- Keeps the outer rings of two angular contact bearings apart in a 40,000 rpm spindle. It stands still.
- Bearings: 12 x 28 x 8, back to back, with 12 mm between them. The outer ring's face runs from 22.8 to 28 mm in diameter; inside that are the seal and the spinning inner ring.
- It slides into the same 28 mm bore as the bearings.
- A partner between the inner rings, 15.6 mm outside, turns with the shaft. The difference in length between the two sets the preload, so it must be adjustable at assembly to a few microns.
- Thrust: 210 N across the first bearing at a 15 degree contact angle gives 210 x tan 15° = 56 N, besides the clamping of the pair.
- 300 a year, each matched to its partner.

Length and parallel faces matter here; strength hardly does. The ring is turned from 303 stainless bar, then ground to 12 mm together with its partner, so that both come off the same grinder setting equally long. The small difference for preload is then lapped off one of them at assembly: off the partner for more preload, off this ring for less.

The bore is 23.5 mm. That keeps the whole face on the outer ring, 0.35 mm a side clear of the seal, and leaves almost 4 mm round the spinning partner. Outside, 27.95 mm lets it slide down the bearing bore without steering the bearings, which must find their own seat.

After its broken edges, the face still has 140 mm². The 56 N of thrust comes to 0.4 MPa, which shortens the spacer by nothing that counts. Clamping weighs more: each 1000 N adds 7 MPa and takes 0.4 micron off the length, so the preload is checked with the pair clamped tight. Those edges, 0.2 mm outside and 0.3 mm inside, keep burrs off the bearing faces.

The part in CadQuery (millimetres):

```python
"""Outer spacer."""

import cadquery as cq

EDGE = 0.3
FRONT_BEARING_OUTSIDE = 28
SPACER_L = 12
OUTER_LAND = 23.5  # shoulders that bear on the front outer rings


def tube(outside, bore, length):
    """A plain ring with broken edges."""
    return (
        cq.Workplane("XY")
        .circle(outside / 2)
        .circle(bore / 2)
        .extrude(length)
        .edges(cq.selectors.RadiusNthSelector(-1))
        .chamfer(0.2)
        .edges(cq.selectors.RadiusNthSelector(0))
        .chamfer(EDGE)
    )


result = tube(FRONT_BEARING_OUTSIDE - 0.05, OUTER_LAND, SPACER_L)
```
